Design the short shaft that carries the tool drive through the tilting joint of a robot wrist. Positions are along its axis, from the point where it crosses the tool axis.

A bevel gear sits from 13.8 to 26.5, then a 0.5 mm shim. Two ball bearings of 12 mm bore lie at 27 to 33 and 43 to 49, with a loose spacer between their inner rings. After another 0.5 mm shim a spur wheel sits from 49.5 to 59. Both gears have bores of 11.985 mm and hubs of at least 20 mm, and must not slip. The bearings and the bevel gear are already in their housing when the shaft is pushed in from the wheel's side; the wheel follows.

Peak torque is 10 N m either way, at up to 135 rpm, in oil. A cover's inner face is at 62. We need 1,500 a year.

The shaft has to pass through both bearings into the bevel gear, and only a 0.5 mm shim lies between the outer bearing and the wheel, so there is no room for a shoulder. I make the shaft one plain diameter, 12.01 mm, from 12 to 59 mm. Gears, shims, spacer and bearings locate each other endwise.

The same ground size serves both fits. It gives 0.01 mm of grip in the bearings and 0.025 mm in the gear bores. By the usual press-fit sum, with friction of 0.12, the shorter seat of 9.5 mm holds about 35 N m in a 20 mm hub. That is over three times the peak, so there are no keyways to weaken the shaft.

Torsion at 10 N m is 16 x 10,000 / (3.14 x 12³), about 30 MPa, which 42CrMo4 carries easily. The piece is turned from bar and ground over its length. Chamfers of 0.3 mm lead it into the gears.

The model, in build123d:

```python
"""Mitre shaft."""

import math
from typing import NamedTuple
from build123d import *

class Turned(NamedTuple):
    """A round piece along z: (diameter, z where it ends) for each step outside and inside."""
    start: float
    outer: tuple
    bore: tuple = ()
    chamfer: float = 0.5


def polar(radius, angle, centre=(0, 0)):
    return (centre[0] + radius * math.cos(math.radians(angle)), centre[1] + radius * math.sin(math.radians(angle)))


def heading(a, b):
    return math.degrees(math.atan2(b[1] - a[1], b[0] - a[0]))


TIGHT = 0.01  # how far a journal stands over the bore of its ball bearing
PRESSURE_ANGLE = 20
PITCH = {3: 0.5, 4: 0.7, 5: 0.8, 6: 1, 8: 1.25, 10: 1, 12: 1.75, 16: 1.5, 20: 1.5}  # thread pitches; sizes 10, 16 and 20 are fine threads
MARK_DEPTH = 0.8  # of a V notch; this shaft has none
JOURNAL_12 = 12 + TIGHT
MITRE_SHAFT = Turned(12, ((JOURNAL_12, 59),), chamfer=0.3)
FLIP = Rot(180, 0, 0)


class Level(NamedTuple):
    """A face at z over a plane, which looks to the plane's upper side (1) or lower side (-1)."""
    z: float
    side: int
    plane: Plane

    def at(self, point):
        return Location(self.plane) * Pos(*point, self.z) * (Location() if self.side > 0 else FLIP)


class Flat(NamedTuple):
    """A milled face; all that stands on it within the window (x0, y0, x1, y1) goes."""
    level: Level
    window: tuple = (-500, -500, 500, 500)
    high: float = 12


class Holes(NamedTuple):
    """Drilled holes. kind: plain, tapped or reamed. sink: diameter and height of a counterbore or spot face that ends on the level."""
    level: Level
    points: list
    d: float
    deep: float
    kind: str = "plain"
    sink: tuple = None


class Seat(NamedTuple):
    """A stepped bore: (diameter, depth) for each step; the diameters in fits are fine-bored, with a lead-in."""
    level: Level
    at: tuple
    steps: tuple
    fits: tuple = ()
    high: float = 0


class Stub(NamedTuple):
    """A stepped journal that ends on the level: (diameter, depth) for each step."""
    level: Level
    steps: tuple


class Groove(NamedTuple):
    """What a disc cutter takes from a bore, from the level up: a circlip's groove, or a seat behind a shoulder."""
    level: Level
    at: tuple
    d: float
    width: float
    cutter: float


class Mark(NamedTuple):
    """A V notch from a to b."""
    level: Level
    a: tuple
    b: tuple


def loop(circles, grow=0):
    """The face inside a band that runs anticlockwise round the circles (x, y, r); a negative radius is a hollow bend."""
    circles = [(Vector(x, y), r + grow) for x, y, r in circles]
    normals = []
    for (a, ra), (b, rb) in zip(circles, circles[1:] + circles[:1]):
        normals.append(heading(tuple(a), tuple(b)) - math.degrees(math.acos((ra - rb) / (b - a).length)))
    edges = []
    for k, (centre, r) in enumerate(circles):
        start, end = normals[k - 1], normals[k]
        sweep = (end - start) % 360 if r > 0 else -((start - end) % 360)
        arc = [centre + Vector(polar(r, start + sweep * part)) for part in (0, 0.5, 1)]
        after, after_r = circles[(k + 1) % len(circles)]
        edges += [Edge.make_three_point_arc(*arc), Edge.make_line(arc[2], after + Vector(polar(after_r, end)))]
    return Face(Wire(edges))


def section(points):
    """A face in the XZ plane through (x, z) or (x, z, corner radius)."""
    face = Face(Wire.make_polygon([(p[0], 0, p[1]) for p in points]))
    for x, z, radius in (p for p in points if len(p) == 3):
        face = face.fillet_2d(radius, [face.vertices().sort_by_distance((x, 0, z))[0]])
    return face


def spun(points, place=Location()):
    return Solid.revolve(section(points), 360, Axis.Z).moved(place)


def slab(points, half=300, place=Location()):
    """A side profile, extruded to both sides."""
    return Solid.extrude(section(points), (0, 2 * half, 0)).moved(place * Pos(0, -half, 0))


def drill_size(holes):
    return {"plain": holes.d, "tapped": round(holes.d - PITCH.get(holes.d, 0) + 0.01, 1), "reamed": round(holes.d - (0.2 if holes.d < 13 else 0.5), 1)}[holes.kind]


def drill_depth(holes):
    return holes.deep + {"plain": 0, "tapped": 2 * PITCH.get(holes.d, 0), "reamed": 1}[holes.kind]


def cutters(feature):
    """The solids that a machined feature takes away."""
    level = feature.level
    if isinstance(feature, Holes):
        r, core, end = feature.d / 2, drill_size(feature) / 2, -drill_depth(feature)
        mouth = [(0, feature.sink[1]), (feature.sink[0] / 2, feature.sink[1]), (feature.sink[0] / 2, 0)] if feature.sink else [(0, 0)]
        step = [(r, -feature.deep), (core, -feature.deep)] if core < r else []
        shank = [(r, 0), *step, (core, end), (0, end - 0.6 * core)] if r else [(0, 0)]
        return [spun(mouth + shank, level.at(p)) for p in feature.points]
    if isinstance(feature, Seat):
        points, z = [(0, feature.high)], feature.high
        for d, deep in feature.steps:
            points += [(d / 2 + 0.5, z), (d / 2, z - 0.5)] if d in feature.fits and z <= 0 else [(d / 2, z)]
            points.append((d / 2, z := -deep))
        return [spun([*points, (0, z)], level.at(feature.at))]
    if isinstance(feature, Stub):
        steps = tuple((d, -deep) for d, deep in feature.steps)
        (first, _), (last, floor) = steps[0], steps[-1]
        edge = [(d / 2, z) for (d, low), high in zip(steps, (-0.5, *(z for _, z in steps))) for z in (high, low)]
        return [spun([(first / 2 - 0.5, 0), *edge, (last / 2 + 4, floor), (last / 2 + 4, 0)], level.at((0, 0)))]
    if isinstance(feature, Groove):
        return [Solid.make_cylinder(feature.d / 2, feature.width).moved(level.at(feature.at))]
    if isinstance(feature, Mark):
        half, vee = math.dist(feature.a, feature.b) / 2, [(0, -MARK_DEPTH), (2 * MARK_DEPTH, MARK_DEPTH)]
        place = Location(level.plane.offset(level.z)) * Pos(*feature.a) * Rot(0, 0, heading(feature.a, feature.b)) * (Location() if level.side > 0 else FLIP)
        return [slab([*vee, (-2 * MARK_DEPTH, MARK_DEPTH)], half, place * Pos(half, 0) * Rot(0, 0, 90)), spun([*vee, (0, MARK_DEPTH)], place * Pos(0, 0, 0.03))]
    if isinstance(feature, Flat):
        x0, y0, x1, y1 = feature.window
        face = Face(Wire.make_polygon([(x0, y0), (x1, y0), (x1, y1), (x0, y1)]))
    else:
        face = loop(feature.outline)
    return [Solid.extrude(face, (0, 0, level.side * feature.high)).moved(Location(level.plane.offset(level.z)))]


def machine(features):
    """Cuts the features from the part that is being built."""
    for feature in features:
        add(cutters(feature), mode=Mode.SUBTRACT)


def contour(start, steps, size, outside):
    """(radius, z) along the steps of a turned piece, with a chamfer on each corner that stands out."""
    way, points, z = (1 if outside else -1), [], start
    for k, (d, end) in enumerate(steps):
        drops = [way * (d - steps[n][0]) / 2 if 0 <= n < len(steps) else math.inf for n in (k - 1, k + 1)]
        first, last = (min(size, (end - z) / 3) if drop > 2.5 * size and d else 0 for drop in drops)
        points += [(d / 2 - way * first, z), (d / 2, z + first)] if first else [(d / 2, z)]
        points += [(d / 2, end - last), (d / 2 - way * last, end)] if last else [(d / 2, end)]
        z = end
    return points


def half_section(piece):
    bore = piece.bore or ((0, piece.outer[-1][1]),)
    return section(contour(piece.start, piece.outer, piece.chamfer, True) + contour(piece.start, bore, piece.chamfer, False)[::-1])


def flank(module, count, shift, thinning, low=1.25, high=1.05):
    """(radius, half the tooth's angle) from root to tip of an involute tooth; low and high are its dedendum and addendum, times the module."""
    angle = math.radians(PRESSURE_ANGLE)
    pitch = module * count / 2
    base, root, tip = pitch * math.cos(angle), pitch - module * (low - shift), pitch + module * (high + shift)
    half = (module * (math.pi / 2 + 2 * shift * math.tan(angle)) - thinning) / (2 * pitch) + math.tan(angle) - angle
    start = max(base, root)
    radii = ([root] if root < start else []) + [start + part * (tip - start) for part in (0, 0.13, 0.33, 0.65, 1)]
    return [(r, math.degrees(half - math.tan(a) + a)) for r in radii for a in [math.acos(min(1, base / r))]]


def tooth_gap(module, count, shift, thinning, *depths):
    """The gap between two teeth, centred on +x."""
    left = [polar(r, 180 / count - half) for r, half in flank(module, count, shift, thinning, *depths)]
    right = [(x, -y) for x, y in left]
    edges = [Edge.make_line(right[0], left[0]), Edge.make_three_point_arc(left[-1], (left[-1][0] + module / 2, 0), right[-1])]
    for side in (left, right):
        edges += [Edge.make_spline(side[-5:])] + ([Edge.make_line(*side[:2])] if len(side) > 5 else [])
    return Wire(edges)


def hob(teeth):
    """Cuts spur teeth into the part that is being built; one tooth stands on +x."""
    ends = [tooth_gap(teeth.module, teeth.count, teeth.shift, teeth.thinning(z)).moved(Pos(0, 0, z)) for z in (teeth.z0 - 0.1, teeth.z1 + 0.1)]
    with PolarLocations(0, teeth.count, 180 / teeth.count):
        add(Solid.make_loft(ends, ruled=True), mode=Mode.SUBTRACT)


piece = MITRE_SHAFT
features = ()
teeth = None

with BuildPart() as part:
    revolve(half_section(piece), Axis.Z)
    machine(features)
    if teeth:
        hob(teeth)

result = part.part
```
